Between gear and motor in a robot's wrist joint, one part must carry the motor shaft's front bearing and keep the gear's grease out of the motor; 1,800 are needed a year. Heights count from the output face: the gear ends at 26 mm in a housing bore of 80 mm, the motor's carrier starts at 30 mm with an inner bore of 60 mm, and twelve M3 screws pass through all of them on a 74 mm circle. On the same circle, at 15°, a 3 mm dowel comes through the carrier and ends at 27 mm, short of the gear. The shaft has a 30 mm track for a 30 × 37 × 4 lip seal at 26 mm. From 28.4 mm on it tapers, to 27.3 mm across at 31.5 mm, where a 25 × 32 × 4 ball bearing sits, and the motor's windings begin at 36.5 mm. The shaft turns at up to 3,030 rpm, the motor's air gap is 0.5 mm, and the gear pushes the shaft either way along its axis with up to about 80 N.

With an air gap of 0.5 mm, bearing seat and pilots must be concentric, so this is a turned part, in light 6061.

The disc is 4 mm thick and fills the space between gear and carrier. Its 79.98 mm rim is centred by the housing's bore, and a 59.98 mm spigot, 2 mm high, centres the carrier in turn. Shaft and stator so share one reference.

The seal sits in a 37 mm bore on the gear's side. A web of 1.5 mm separates it from the bearing's seat, and its 29.7 mm opening backs only the bearing's outer ring. The web takes thrust toward the gear. Thrust the other way has no shoulder, so the bearing is bonded into its 32.02 mm seat: 80 N over 400 mm² is only 0.2 MPa.

The hub round the bearing is 42 mm across and ends at 35.5 mm, 1 mm short of the windings. The dowel's hole is 3.2 mm, so it clocks the plate without fighting the pilots.

The part in build123d (millimetres):

```python
"""Wrist bearing plate."""

from dataclasses import dataclass
from math import hypot, pi
from build123d import *

EDGE = 0.3  # lead-in chamfer of turned pieces
PILOT = 0.02
CLEAR = {3: 3.4, 4: 4.5, 5: 5.5, 6: 6.6, 8: 9}
CLOCK_HOLE = 3.2


@dataclass(frozen=True)
class Spindle:
    """Diameters of the motor shaft and of all that sits behind the motor"""
    name: str
    cable_bore: float
    tube: float
    shaft_bore: float
    collar: float
    collar_pcd: float
    seal_entry: float  # DIN 3760: the small end of the cone that opens the seal's lip
    seal: float
    front: tuple  # bearing: number, bore, outside, width
    back: tuple
    tail: tuple
    inner_seal: tuple  # shaft, outside, width
    brake_seat: float
    clutch: float
    catch: float
    ring_bore: float
    ring_eye: float  # where the code ring's face begins
    ring: float
    pole: float  # width of a pole of the master track, as the reader chip needs it
    track: float  # from the master track in to the nonius track, likewise
    ring_collar: float
    bulk: float  # mass of the small bought parts, against the main spindle's
    pillar_pcd: float
    board: float
    notch_r: float
    notches: int
    plug_r: float
    lead_slot: float
    tie_shift: float
    post: str

    solenoid_r = property(lambda s: s.catch / 2 + 2)
    pin_r = property(lambda s: s.catch / 2 + 0.3)  # an arm's flank meets the pin at its full width
    reader_r = property(lambda s: CODE_PAIRS * s.pole / pi - s.track / 2)  # midway between the two tracks


SMALL = Spindle("Wrist", cable_bore=12, tube=15, shaft_bore=16, collar=30, collar_pcd=24, seal_entry=27.3, seal=37,
                front=(6705, 25, 32, 4), back=(6704, 20, 27, 4), tail=(6702, 15, 21, 4), inner_seal=(18, 24, 3),
                brake_seat=26, clutch=33, catch=44,
                ring_bore=24, ring_eye=20, ring=34, pole=1.5, track=3.6, ring_collar=28, bulk=0.48,  # read by an iC-MU150
                pillar_pcd=53, board=74, notch_r=30.5, notches=6, plug_r=22.5, lead_slot=7, tie_shift=2, post="Short tie post")
BAND_THICK = 1.5
BAND_SEAT = 1
RING_THICK = 1
GEAR_SCREWS = 12
PLATE = 4
PLATE_SPIGOT = 2
SEAL_WIDTH = 4
PLATE_WEB = 1.5
BACK_WALL = 7
COLLAR_REACH = 8
SHAFT_TAIL = 8
HUB_FLANGE = 2.85
HUB_THICK = 5.5
HUB_LIP = 1
CODE_RING = 2
READ_GAP = 1.5
CODE_PAIRS = 32
CATCH_THICK = 1.5
WASHER = 0.61
CATCH_Z = HUB_FLANGE + WASHER
PACK_TOP = CATCH_Z + CATCH_THICK + WASHER
PILLAR = 15
POST_D = 5.5
BOARD_THICK = 1.6
TUBE_HEAD = 1.5
GROMMET_GRIP = 2.5


@dataclass(frozen=True)
class Module:
    """One size of joint: its skin first, then its gear and motor."""
    name: str
    d: float
    wall: float
    port_z: float
    port_x: float
    blend: float
    rim_z: float
    slant: float
    top_z: float
    tilt: float
    cap_edge: float
    cap_taper: float
    cap_pcd: float
    cap_screws: int
    neck: float
    spigot: float
    seam_screw: tuple  # thread, length
    screws: int  # round each seam: their friction alone bears a stop on the brake with the full load, as a torque or a bending moment
    gear_size: int
    gear: float
    gear_pcd: float
    gear_screw: tuple
    spline: float
    spline_pcd: float
    spline_grid: int  # equal divisions on which its screws stand
    spline_screw: tuple
    cam: float
    spline_z: float
    race_z: float
    gear_z: float
    ledge_bore: float
    stator: float
    air_gap: float
    stack: float
    end_turn: float
    spindle: Spindle
    gear_grams: float
    motor_grams: float
    motor_torque: float
    motor_amps: float
    brake_spring: tuple  # thickness, free height, height as set
    brake_torque: float  # at which the catch slips, as its nut is set
    rated: float
    peak: float
    speed: float

    neck_d = property(lambda m: m.d - 2 * BAND_THICK)
    land = property(lambda m: m.neck_d + 2 * RING_THICK)
    ledge_z = property(lambda m: m.gear_z + 2 * PLATE)
    ledge_top = property(lambda m: m.race_z + m.gear_screw[1] + 1)
    shaft_z = property(lambda m: m.gear_z - COLLAR_REACH)
    bearing_z = property(lambda m: m.gear_z + SEAL_WIDTH + PLATE_WEB)
    rotor_z = property(lambda m: m.bearing_z + m.spindle.front[3])
    stack_z = property(lambda m: m.rotor_z + 1 + m.end_turn)
    wall_z = property(lambda m: m.stack_z + m.stack + m.end_turn + 1.5)
    back_z = property(lambda m: m.wall_z + BACK_WALL)
    nut_z = property(lambda m: m.back_z + PACK_TOP + m.brake_spring[2])
    shaft_end = property(lambda m: m.back_z + SHAFT_TAIL)
    seal_floor = property(lambda m: m.spline_z - m.spindle.inner_seal[2])
    band_seat = property(lambda m: m.d - 2 * BAND_SEAT)
    board_top = property(lambda m: m.back_z + PILLAR + BOARD_THICK)
    encoder_z = property(lambda m: m.board_top + READ_GAP)
    tube_end = property(lambda m: m.encoder_z + CODE_RING + HUB_THICK - HUB_LIP)
    tube_mouth = property(lambda m: m.tube_end + HUB_LIP + GROMMET_GRIP)
    tube_nose = property(lambda m: -m.neck - TUBE_HEAD - GROMMET_GRIP)
    carrier = property(lambda m: m.stator + 5)
    lead_r = property(lambda m: (m.stator - m.spindle.lead_slot) / 2 - 1)
    post_r = property(lambda m: (m.carrier - POST_D) / 2)


WRIST = Module("Wrist", d=85, wall=3.5, port_z=55, port_x=62, blend=11, rim_z=86, slant=16, top_z=112, tilt=4,
               cap_edge=9, cap_taper=2.5, cap_pcd=71, cap_screws=3, neck=9, spigot=74, seam_screw=(3, 10), screws=10,
               gear_size=17, gear=80, gear_pcd=74, gear_screw=(3, 30), spline=60, spline_pcd=54, spline_grid=20, spline_screw=(3, 10),
               cam=42, spline_z=-1, race_z=10, gear_z=26, ledge_bore=67, stator=60, air_gap=38, stack=14, end_turn=4,
               spindle=SMALL, gear_grams=630, motor_grams=260, motor_torque=0.65, motor_amps=4,
               brake_spring=(0.45, 1.05, 0.85), brake_torque=0.65, rated=51, peak=70, speed=180)


def eased(loop):
    """A half section, (diameter, z) counter-clockwise, with a lead-in on each square outer corner.
    A third number is the radius of a hollow arc that ends at that point."""
    out = []
    for before, here, after in zip(loop[-1:] + loop[:-1], loop, loop[1:] + loop[:1]):
        a = ((here[0] - before[0]) / 2, here[1] - before[1])
        b = ((after[0] - here[0]) / 2, after[1] - here[1])
        la, lb = hypot(*a), hypot(*b)
        if here[0] and a[0] * b[1] - a[1] * b[0] > 0.999 * la * lb and min(la, lb) > 2.6 * EDGE:
            out += [(here[0] - 2 * EDGE * a[0] / la, here[1] - EDGE * a[1] / la),
                    (here[0] + 2 * EDGE * b[0] / lb, here[1] + EDGE * b[1] / lb)]
        else:
            out.append(here)
    return out


def half_section(loop):
    with BuildSketch(Plane.XZ) as sketch:
        with BuildLine():
            for a, b in zip(loop, loop[1:] + loop[:1]):
                if len(b) > 2:
                    RadiusArc((a[0] / 2, a[1]), (b[0] / 2, b[1]), b[2])
                else:
                    Line((a[0] / 2, a[1]), (b[0] / 2, b[1]))
        make_face()
    return sketch.sketch


FLIP = Rot(180, 0, 0)


def around(pcd, count, z=0, start=0):
    return [Rot(0, 0, start + 360 * k / count) * Pos(pcd / 2, 0, z) for k in range(count)]


def gear_bolts(m, z):
    return around(m.gear_pcd, GEAR_SCREWS, z)


def drive_dowel(m, z):
    """Clocks motor carrier and bearing plate in the housing."""
    return around(m.gear_pcd, 1, z, 180 / GEAR_SCREWS)[0] * FLIP


def race_diameters(bearing):
    """The inner ring's outside and the outer ring's bore."""
    _, bore, outside, _ = bearing
    return round(bore + (outside - bore) / 3, 1), round(outside - (outside - bore) / 3, 1)


def plate_loop(m):
    """The plate is piloted in the gear's seat, and its spigot pilots the motor carrier by the stator's bore."""
    s, back = m.spindle, m.gear_z + PLATE
    lip, hub, seat = race_diameters(s.front)[1], s.seal + 5, s.front[2] + PILOT
    return eased([(s.seal, m.gear_z), (m.gear - PILOT, m.gear_z), (m.gear - PILOT, back), (m.stator - PILOT, back), (m.stator - PILOT, back + PLATE_SPIGOT),
                  (hub, back + PLATE_SPIGOT), (hub, m.rotor_z), (seat, m.rotor_z), (seat, m.bearing_z), (lip, m.bearing_z),
                  (lip, m.gear_z + SEAL_WIDTH), (s.seal, m.gear_z + SEAL_WIDTH)])


m = WRIST

with BuildPart() as part:
    revolve(half_section(plate_loop(m)), Axis.Z)
    with Locations(gear_bolts(m, m.gear_z)):
        Hole(CLEAR[m.gear_screw[0]] / 2, PLATE)
    with Locations(drive_dowel(m, m.gear_z)):
        Hole(CLOCK_HOLE / 2, PLATE)

result = part.part
```
